Customers bolt their tools to this piece, the end face of a robot arm. The face follows ISO 9409-1-50-4-M6: 63 mm boss, 31.5 mm recess, four M6 threads on a 50 mm circle, and a 6 mm pin hole on that circle at 0°.

With z = 0 at the wrist's face, the tool face is at z = 57.55. The flange is carried only by a force sensor, whose hub is 32 mm across with its face at z = 35. The hub has a 14 mm bore, six M4 screws on a 24 mm circle from 0°, and a 4 mm pin at 30°.

A fixed bracket surrounds the flange and must not touch it: a 34 mm hole from z = 36 to 44.05, then a 63.6 mm bore to z = 51.05, with a 2 mm chamfer left standing in the corner at its floor. Splashes must not get in past the flange. An emergency stop brings up to 96 N m. Tools are changed often. 4,000 a year.

The standard fixes the face; the rest must reach the sensor without touching the bracket. So the flange is a mushroom: a 63 mm head 13 mm thick, on a 32 mm neck with 1 mm round it. The head has 0.3 mm round it and 0.5 mm behind. A spigot 3 mm long centres the neck in the sensor's hub.

It is turned from 7075-T6, because the threads in it are short and the M6 ones are used often. These are 8.5 mm long. Their drill points end 12 mm deep, so 1 mm of the head remains. All holes are blind, and none lets water past the seal.

That seal is an O-ring of 1.5 mm cord in a groove in the head's rim. The groove leaves 1.2 mm to the bracket's bore, so the ring closes the gap softly and disturbs the sensor little. The recess and the holes of the tool face are cut in one set-up, so that they agree.

The model, in FreeCAD:

```python
"""Tool flange."""

import math

import FreeCAD as App
import Part
from FreeCAD import Vector

TOOL_LENGTH = 116.55
THREADS = {4: 0.7, 6: 1}  # pitches
LEAD_IN = 0.5
PILOT = 0.015
O_RING_GROOVE = 1.2
DOWEL_LENGTH = 10
DOWEL_PRESS = 0.02
SMALL_OUT = 59  # to the output's band
TOOL_FACE = TOOL_LENGTH - SMALL_OUT
BOSS_R, BOSS_HEIGHT, RECESS_R, RECESS_DEPTH, TOOL_BOLT_R, TOOL_PIN_D, FLANGE_HEAD = 31.5, 6.5, 15.75, 6.2, 25, 6, 13  # ISO 9409-1-50-4-M6
SENSOR_AT = 27
SENSOR_THICKNESS = 8
SENSOR_HUB_R = 16
HUB_BOLT_R = 12
HUB_PILOT_R, HUB_PILOT, SENSOR_DOWEL_D = 7, 3, 4
UP, DOWN = Vector(0, 0, 1), Vector(0, 0, -1)


def polar(r, angle, z=0):
    return Vector(r * math.cos(math.radians(angle)), r * math.sin(math.radians(angle)), z)


def spaced(count, start=0):
    return [start + 360 * k / count for k in range(count)]


def section(corners):
    """A half section through corners (r, z); a negative third number chamfers the corner."""
    corner_points = [Vector(c[0], 0, c[1]) for c in corners]
    points = []
    for i, corner in enumerate(corners):
        p = corner_points[i]
        if len(corner) > 2:
            size = -corner[2]
            before = corner_points[i - 1]
            after = corner_points[(i + 1) % len(corners)]
            points.append(p + (before - p).normalize() * size)
            points.append(p + (after - p).normalize() * size)
        else:
            points.append(p)
    return Part.Face(Part.makePolygon(points + points[:1]))


def turned(corners):
    return section(corners).revolve(Vector(0, 0, 0), UP, 360)


def drill(at, along, mouth, r, depth):
    """What a hole takes away: mouth, drill and point."""
    cutter = turned([(0, 0), *mouth, (r, depth), (0, depth + 0.6 * r)])
    cutter.Placement = App.Placement(at, App.Rotation(UP, along))
    return cutter


def tapped(at, along, thread, length):
    pitch = THREADS[thread]
    r = (thread - pitch) / 2
    return drill(at, along, [(thread / 2, 0), (thread / 2, length), (r, length)], r, length + 2 * pitch)


def reamed(at, along, d, depth):
    return drill(at, along, [(d / 2, 0)], d / 2, depth)


SENSOR_SEAT, BRACKET_END, HEAD_AT = SENSOR_AT + SENSOR_THICKNESS, TOOL_FACE - BOSS_HEIGHT, TOOL_FACE - FLANGE_HEAD
HUB_BOLTS = spaced(6)
TOOL_BOLTS = spaced(4, 45)
HUB_DOWEL = reamed(polar(HUB_BOLT_R, 30, SENSOR_SEAT), UP, SENSOR_DOWEL_D - DOWEL_PRESS, DOWEL_LENGTH / 2 + 1.5)
FLANGE_GROOVE_R, FLANGE_GROOVE_AT = BOSS_R + 0.3 - O_RING_GROOVE, BRACKET_END - 2.2
TOOL_FLANGE = [
    (0, SENSOR_SEAT - HUB_PILOT),
    (HUB_PILOT_R - PILOT, SENSOR_SEAT - HUB_PILOT, -LEAD_IN),
    (HUB_PILOT_R - PILOT, SENSOR_SEAT),
    (SENSOR_HUB_R, SENSOR_SEAT, -LEAD_IN),
    (SENSOR_HUB_R, HEAD_AT),
    (BOSS_R, HEAD_AT, -2),
    (BOSS_R, FLANGE_GROOVE_AT - 1),
    (FLANGE_GROOVE_R, FLANGE_GROOVE_AT - 1),
    (FLANGE_GROOVE_R, FLANGE_GROOVE_AT + 1),
    (BOSS_R, FLANGE_GROOVE_AT + 1),
    (BOSS_R, TOOL_FACE, -LEAD_IN),
    (0, TOOL_FACE),
]
FACE_HOLES = [
    *(tapped(polar(TOOL_BOLT_R, angle, TOOL_FACE), DOWN, 6, 8.5) for angle in TOOL_BOLTS),
    reamed(Vector(TOOL_BOLT_R, 0, TOOL_FACE), DOWN, TOOL_PIN_D, 6.2),
]  # all blind: none passes the O-ring by
HUB_HOLES = [tapped(polar(HUB_BOLT_R, angle, SENSOR_SEAT), UP, 4, 7.5) for angle in HUB_BOLTS]

flange = turned(TOOL_FLANGE)
recess = Part.makeCylinder(RECESS_R, RECESS_DEPTH, Vector(0, 0, TOOL_FACE - RECESS_DEPTH))
flange = flange.cut([recess, *FACE_HOLES, *HUB_HOLES, HUB_DOWEL])

# mouths of the recess and of the holes in the tool face
mouths = [
    e for e in flange.Edges
    if isinstance(e.Curve, Part.Circle)
    and abs(e.CenterOfMass.z - TOOL_FACE) < 1e-4
    and e.Curve.Radius < RECESS_R + 0.1
]
result = flange.makeChamfer(LEAD_IN, mouths)
Part.show(result)
```
